Keep rain out of the joint between a drone's fixed deck and the removable hatch ahead of it. The joint is an upright arch, about 470 mm wide at its foot and 115 mm high, with a gap of 1.2 mm between the two edges. The deck's edge is 2 mm thick and has a frame flush behind it, which gives at least 20 mm of flat backing inward from the skin. The hatch's edge is 1.6 mm thick, follows the same outline, and closes against the seal each time the batteries have been out. The deck is bonded on the belly's rim. The hatch ends 1.2 mm above that rim, on a flat seal that stops 1.5 mm ahead of the deck's edge. Nothing may stand proud of the skin. It sees rain, sun and 124 km/h of airflow; we need 60 a year.

A gap of 1.2 mm wants a seal a little thicker than itself. I take 1.5 mm sheet of closed-cell EPDM sponge rubber, which stands rain and sun: the closed hatch squeezes it by 0.3 mm, a fifth. At about 0.05 MPa under the hatch's edge, 1.6 mm by some 600 mm, that is 50 N, which keeps contact without pushing the hatch away. Solid rubber of 60 Shore A would take about 0.8 MPa, and push with nearly 800 N.

The band is 6 mm wide. That covers the deck's 2 mm edge and leaves 4 mm on the frame behind it, so the bond doesn't depend on the thin edge alone. The outer edge follows the skin, and both feet reach 1.5 mm below the hatch's lower edge: 1.2 mm down to the belly's rim, and 0.3 mm more, so that they press on it. Cut level with the hatch's edge, each foot would leave a hole 1.2 mm high and 1.5 mm long under it, which lets rain in. The ends of the flat seal are butted against the feet and glued to them, so that no slit stays between the two.

It is cut as one flat arch. A straight strip bent edgewise round the curve would pucker on the inside. At 60 a year laser cutting needs no tool, where a moulded seal would need a mould almost half a metre wide.

The part in FreeCAD (millimetres):

```python
"""Front seam seal. Drawn lying flat: x runs across the drone, y up and z aft. y = 0 lies 0.09 below the deck's rim."""

import math
import FreeCAD as App
import Part
from FreeCAD import Vector

BOND = 0.15  # bond line between a skin and what carries it
RIM = 0.09  # half the bond line between two half shells
SEAM = 1.2  # gap between two covers
SEAL_T = 1.5
SEAL_W = 6
FOOT = 1.5  # how far the feet reach below the hatch's lower edge: 1.2 to the belly's rim, and 0.3 of squeeze
POD_TOP = ((0, 45, 6, 2.2), (12, 88, 19, 2.2), (50, 130, 37, 2.4), (140, 172, 59, 2.8), (330, 210, 84, 3.4), (600, 230, 104, 3.4), (930, 236, 116, 3.4),
           (1230, 233, 110, 3.4), (1550, 224, 90, 3.4), (1810, 208, 60, 3.0), (1965, 172, 36, 2.5), (2030, 133, 25, 2.3), (2060, 88, 16, 2.2), (2070, 45, 5, 2.2))
DECK_X = (850, 1520)  # seams of the two hatches
SKIRT = 8
SIDES = (-1, 1)


def sin(degrees):
    return math.sin(math.radians(degrees))


def cos(degrees):
    return math.cos(math.radians(degrees))


def curve(points):
    spline = Part.BSplineCurve()
    spline.interpolate(Points=points, Parameters=[float(k) for k in range(len(points))])
    return spline.toShape()


def eased(rows):
    """The rows, and one more between each two, on curves that never overshoot them."""
    steps = [math.dist(a[:3], b[:3]) for a, b in zip(rows, rows[1:])]
    rates = [[(v - u) / h for u, v in zip(a, b)] for a, b, h in zip(rows, rows[1:], steps)]
    slopes = [rates[0], *([2 * p * q / (p + q) if p * q > 0 else 0 for p, q in zip(a, b)] for a, b in zip(rates, rates[1:])), rates[-1]]
    out = []
    for k, h in enumerate(steps):
        out += [rows[k], [(a + b) / 2 + h * (p - q) / 8 for a, b, p, q in zip(rows[k], rows[k + 1], slopes[k], slopes[k + 1])]]
    return [*out, rows[-1]]


def arch(x, half, high, n):
    """Half a section from rim to rim. Its sides lean in, for draft."""
    lean, points = min(0.06 * high, 0.3 * half), []
    for angle in range(0, 181, 9):
        r = (abs(cos(angle)) ** n + abs(sin(angle)) ** n) ** (-1 / n)
        points.append(Vector(x, (half - lean * r * sin(angle)) * r * cos(angle), high * r * sin(angle)))
    return points


def skirted(points):
    """Closes an arch by a skirt that reaches past its rim."""
    a, b = points[0], points[-1]
    out, down = (b - a).normalize() * (SKIRT / 8), Vector(0, 0, -SKIRT)
    return Part.Wire([curve(points), *Part.makePolygon([b, b + out + down, a - out + down, a]).Edges])


def hull(rows):
    """Half a body, above z = 0, and its skirt."""
    past_rim = Vector(0, 0, 0.4)
    grid = [arch(*row) for row in eased(rows)]
    sections = [skirted([row[0] - past_rim, *row[1:-1], row[-1] - past_rim]) for row in grid]
    return Part.makeLoft(sections, True, False, False, 8)


def lining(room, x, thick):
    """Edge (y, z) of a frame that is bonded into this room at x, from rim to rim."""
    skin = max(room.Faces, key=lambda f: f.Area).Surface

    def reach(at, way):
        start = Vector(at, 0, 0)
        hits = Part.Line(start, start + way).intersectCS(skin)[0]
        rays = [Vector(p.X, p.Y, p.Z) - start for p in hits]
        return min(ray.Length for ray in rays if ray.dot(way) > 0)

    half, high = reach(x, Vector(0, 1, 0.01)), reach(x, Vector(0, 0, 1))
    ways = [Vector(0, half * cos(a), high * sin(max(a, 0.5))).normalize() for a in range(0, 91, 6)]
    edge = [way * min(reach(x + k * thick / 2, way) for k in SIDES) for way in ways]
    edge = [Vector(p.y, p.z, 0) for p in edge] + [Vector(-p.y, p.z, 0) for p in edge[-2::-1]]
    return [p + Vector(0, RIM, 0) for p in inset(edge, -0.55 * BOND)]


def inset(points, depth):
    """A line of points, moved to its right."""
    along = [(points[min(k + 1, len(points) - 1)] - points[max(k - 1, 0)]).normalize() for k in range(len(points))]
    return [p + Vector(t.y, -t.x, 0) * depth for p, t in zip(points, along)]


x = DECK_X[0] + (SEAM - SEAL_T) / 2

outside = lining(hull(POD_TOP), x, SEAL_T)
inside = [Vector(p.x, max(p.y, outside[0].y), 0) for p in inset(outside, -SEAL_W)]
sole = outside[0].y - FOOT
left, right = (Part.makePolygon([a, Vector(a.x, sole, 0), Vector(b.x, sole, 0), b]) for a, b in ((outside[-1], inside[-1]), (inside[0], outside[0])))
profile = Part.Face(Part.Wire([curve(outside), *left.Edges, curve(inside[::-1]), *right.Edges]))
fore, aft = (profile.extrude(Vector(0, 0, side * SEAL_T / 2)) for side in SIDES)
seal = fore.fuse(aft).removeSplitter()

result = seal
Part.show(result)
```
